- Closes the wiring pocket in the right flank of a robot's turret.
- Datum: the shoulder axis, x forward, z up, in mm. The pocket's machined joint face is bounded by lines and arcs round four circles: R66 at (0, 0), and R14 at (-117, -93), (-117, -144) and (-5, -144).
- Seven M4 threads in that face at (60, 0), (0, 60), (-46, 38.6), (-125, -94), (-123, -150), (0, -150) and (29, -84).
- Between face and cover lies a 2 mm foam gasket, which seals when squeezed to 1.3 mm.
- The harness inside flexes and needs 10 mm of free depth beyond the joint face over the middle.
- Chips and washdown, IP67. No screw head may stand proud.
- 4,000 a year.

A shallow shell with seven screw seats, wanted 4,000 times a year, suits pressure die casting in A380. The wall is 2.5 mm and the skirt has 3° of draft.

The gasket's squeeze decides the rim. Under each screw a 6.5 mm pad stands 1.3 mm below the rim and lands on the machined face. The screw then clamps metal to metal, the foam always ends at 1.3 mm, and the rim can stay as cast.

Each head sits 4.5 mm above the rim in a scallop that opens outward through the skirt. An M4 head then ends 8.5 mm up, inside the cover's outline, and the scallop pulls straight out of the die without a slide.

The cover stands 15.8 mm above its rim at the highest, which leaves over 14 mm of free depth in the middle. A 45° bevel blends the skirt into the back, which is slightly curved from front to rear.

The part in build123d (millimetres):

```python
"""Turret cover right.

Here x is forward, y is the brief's z (up), and the shoulder axis lies at (50, 330).
z points outward from the cover's rim, so the joint face is at z = -1.3.
"""

import math
from functools import cache
from build123d import *

SHOULDER_X, SHOULDER_Z = 50, 330
DRAFT = 1.5
COVER_WALL, COVER_DRAFT = 2.5, 3
FOAM_GAP = 1.3
CLEARANCE = {3: 3.4, 4: 4.5, 5: 5.5, 6: 6.6, 8: 9, 10: 11}
HEAD = {3: 5.5, 4: 7, 5: 8.5, 6: 10, 8: 13, 10: 16}


def polar(radius, angle, u=0, v=0):
    return u + radius * math.cos(math.radians(angle)), v + radius * math.sin(math.radians(angle))


TURRET_COVER = 16
CHEEK_R = 66
TURRET_SIDE = [(SHOULDER_X, SHOULDER_Z, CHEEK_R), (-67, 237, 14), (-67, 186, 14), (45, 186, 14)]
TURRET_SCREWS = [polar(60, a, SHOULDER_X, SHOULDER_Z) for a in (0, 90, 140)] + [(-75, 236), (-73, 180), (50, 180), (79, 246)]


def facing(origin, normal, across=(1, 0, 0)):
    return Plane(origin, across, normal).location


def up(z, x=0, y=0):
    return Pos(x, y, z)


def lifted(places, height):
    return [at * Pos(0, 0, height) for at in places]


FLIP = Rot(180, 0, 0)


def tangents(corners, inset=0):
    """For each corner circle (u, v, r): its centre, its radius and the angles at which an outline comes and goes."""
    rings = [(Vector(u, v), r - inset) for u, v, r in corners]
    normals = [math.atan2((b - a).Y, (b - a).X) - math.acos((ra - rb) / (b - a).length) for (a, ra), (b, rb) in zip(rings, rings[1:] + rings[:1])]
    return [(c, r, normals[k - 1], normals[k]) for k, (c, r) in enumerate(rings)]


def outline(corners, inset=0):
    """A face of lines and arcs round the circles (u, v, r), anticlockwise; a negative r makes a hollow corner."""
    arcs = []
    for centre, r, come, go in tangents(corners, inset):
        turn = (go - come) % math.tau - (math.tau if r < 0 else 0)
        arcs.append([centre + Vector(math.cos(a), math.sin(a)) * r for a in (come, come + turn / 2, go)])
    edges = [e for a, b in zip(arcs, arcs[1:] + arcs[:1]) for e in (Edge.make_three_point_arc(*a), Edge.make_line(a[2], b[0]))]
    return Face(Wire(edges))


def prism(corners, height, inset=0, draft=0):
    """An outline raised from z = 0, narrowing by the draft."""
    face = outline(corners, inset)
    return Solid.extrude_taper(face, (0, 0, height), draft) if draft else Solid.extrude(face, (0, 0, height))


def slope(height, angle=DRAFT):
    return height * math.tan(math.radians(angle))


def peg(at, d, height, draft=0):
    """A cylinder or drafted boss from a place along its z (or back, if height is negative); d holds at the place."""
    at, d2 = (at if height > 0 else at * FLIP), d - 2 * slope(abs(height), draft)
    return at * (Solid.make_cone(d / 2, d2 / 2, abs(height)) if draft else Solid.make_cylinder(d / 2, abs(height)))


def take(*tools):
    add(list(tools), mode=Mode.SUBTRACT)


COVER_SEAT = 4.5
CROWN = 0.2  # how far a cover's curved back lies under its named height


def shell_form(corners, height, bevel, crown, inset=0):
    """A cover's outside, or with an inset its inside: a drafted skirt and a bevel, blended, under a back that curves away outside (x0, x1) with a radius."""
    skirt = height - bevel - inset * 0.4
    lower = prism(corners, skirt, inset, COVER_DRAFT)
    upper = up(skirt) * prism(corners, height - inset - skirt, inset + slope(skirt, COVER_DRAFT), 45)
    form = lower.fuse(upper)
    form = form.fillet(5 - inset, [e for e in form.edges() if e.bounding_box().size.Z < 0.01 and e.center().Z > 1])
    x0, x1, radius = crown
    middle = height - CROWN - radius
    return form & Plane.XZ.offset(-500).location * prism([(x0, middle, radius), (x1, middle, radius)], 1000, inset)


def pad_diameter(thread):
    return CLEARANCE[thread] + 2


def screwed_shell(rim, outside, inside, screws, thread, seat=COVER_SEAT):
    """A die-cast cover whose screws lie in scallops that open toward its rim; a pad under each sets the gasket's squeeze."""
    edge = outline(rim).outer_wire()
    places = [facing((u, v, 0), (0, 0, 1), edge.closest_points((u, v, 0))[0] - Vector(u, v)) for u, v in screws]
    scallop = lambda r, draft: prism([(0, 0, r), (20, 0, r + 5)], 60, draft=draft)
    well = HEAD[thread] / 2 + 0.75
    with BuildPart() as cover:
        add(outside)
        take(inside.cut(*[at * scallop(well + COVER_WALL, -COVER_DRAFT) for at in places]))
        take(*[at * scallop(well, -COVER_DRAFT) for at in lifted(places, seat)])
        add([peg(at, pad_diameter(thread), -FOAM_GAP, COVER_DRAFT) for at in places])
        take(*[peg(at, CLEARANCE[thread], seat + FOAM_GAP) for at in lifted(places, -FOAM_GAP)])
    return cover.part


def cover(form, screws, thread, seat=COVER_SEAT):
    return screwed_shell(form[0], shell_form(*form), shell_form(*form, COVER_WALL), screws, thread, seat)


TURRET_COVER_FORM = (TURRET_SIDE, TURRET_COVER, 7, (32, 48, 1000))


@cache
def make_turret_cover_right():
    return cover(TURRET_COVER_FORM, TURRET_SCREWS, 4)


result = make_turret_cover_right()
```
